- Job: holds a coolant funnel behind a lathe's front panel, under the outlet of a chip tray.
- Datum: the panel's front face, and the underside of the flange along its top.
- Panel: 1.5 mm mild steel, with an inside bend radius of 1.5 mm. The flange reaches back to 20 mm from the datum face.
- Funnel: mild steel, upright axis 63 mm behind the datum face. Its body is 64 mm across, below a collar of 68 mm whose underside is level with the flange's underside.
- Load: funnel, hose and the coolant in them, about 10 N.
- Wet with coolant all day. The panel, this part and the funnel become one unit before coating.
- Yearly need: 300.

The flange ends 43 mm short of the funnel's axis, so something flat has to bridge that distance. A laser-cut plate of 2 mm DC01 does it without a bend. It welds readily to the mild steel on both sides and is powder coated with the panel.

- **Height:** the plate lies against the flange's underside, so its top is where the collar must rest.
- **Hole, 64.2 mm:** the body drops through, and the collar sits on a ledge 1.9 mm wide all round, where it is welded.
- **Outline, 88 × 102 mm:** it laps the flange by 15 mm for the weld. Its front edge stays 2 mm clear of the panel's bend. The rear corners are rounded to 40 mm and follow the hole.
- **Strength:** 11.9 mm is left on each side of the hole. Even if these two strips took the whole moment, they would see 10 × 43 / (23.8 × 2² / 6) = 27 MPa.

The model, in FreeCAD:

```python
"""Cup bracket.

The origin is on the funnel's axis, level with the top of the panel's flange; y points to the rear and z up.
The panel's front face is at y = -63, and the flange's underside at z = -1.5.
"""

import FreeCAD as App
import Part
from FreeCAD import Vector

THIN = 1.5
SHEET = 2
STAND_LONG = 1800
LEFT_W = 420
RIGHT_W = 295
RIGHT_X = STAND_LONG - RIGHT_W
GAP_X = (LEFT_W + RIGHT_X) / 2
PANEL_FRONT = -73
DRAIN_AT = (GAP_X + 295, -10)
CUP_D = 64

half, front = CUP_D / 2 + 12, PANEL_FRONT + 5 - DRAIN_AT[1]

plate = Part.makeBox(2 * half, half - front, SHEET, Vector(-half, front, -THIN - SHEET))
back_corners = [e for e in plate.Edges if e.BoundBox.ZLength > SHEET / 2 and e.CenterOfMass.y > 0]
plate = plate.makeFillet(40, back_corners)

hole = Part.makeCylinder((CUP_D + 0.2) / 2, SHEET + 2, Vector(0, 0, -THIN - SHEET - 1))

result = plate.cut(hole)
Part.show(result)
```
